- Keeps a battery from rattling in the bay of a floor robot, by pressing it up against the bay's ceiling.
- The battery weighs 540 g. Its outline from below is 94 x 68.5 mm, and its round cells, 17.1 mm in diameter, lie along the 68.5 mm side in two staggered rows. The lowest lines of the lower five cells are 4.3, 21.4 and 38.5 mm to one side of the battery's centre line, and 12.8 and 29.9 mm to the other. A thin shrink sleeve lies tight round all ten cells, so the underside is flat from the first of these lines to the last.
- The bay's door lies 1.0 mm below the battery once it is shut. Its inner face is flat ABS.
- Two cushions share the work, with their centres 26 mm to each side of the battery's centre line.
- They must stay on the door when the owner takes it off, and make up for small differences between batteries.
- Indoor use, with some warmth during charging.
- 400,000 a year.

A gap of 1.0 mm that varies from battery to battery calls for something soft, not a moulded rib. Foam sheet does this, and a steel-rule die cuts it with its adhesive backing on.

The cushion is 1.5 mm thick, so the shut door squeezes it by a third, or by less where the battery's sleeve gives way between two cells. It still touches if the gap grows by a few tenths.

Each strip is 8 x 50 mm and runs along the cells, well inside the battery's 68.5 mm. The pair has 800 mm² of area, all of it under the sleeve. If the sleeve stays flat, the battery's 5.3 N makes 6.6 kPa. But the sleeve is thin and may give way, and at worst only the round cells press. Each strip lies 22 to 30 mm from the centre line, beside a cell's lowest line, and the cell rises by the 0.5 mm of squeeze within 2.9 mm of that line. So one strip would be touched over 2.2 mm of its width and the other over 3.0 mm, 260 mm² in all, which makes 20 kPa on average. The squeeze would also fade toward the edge of the contact: the first strip would carry about 3 N on what amounts to 65 mm² at full squeeze, or 46 kPa. The foam grade must therefore hold more than 6.6 kPa at one-third squeeze, and perhaps as much as 46 kPa. How much is to be tested in the shut bay, with the battery in its sleeve, after warm storage. Corners of 1 mm radius are less likely to peel than sharp ones.

CAD program (CadQuery, mm):

```python
"""Pack cushion."""

import cadquery as cq

CUSHION = (8, 50, 1.5)

result = (
    cq.Workplane("XY")
    .box(*CUSHION, centered=(True, True, False))
    .edges("|Z")
    .fillet(1)
)
```
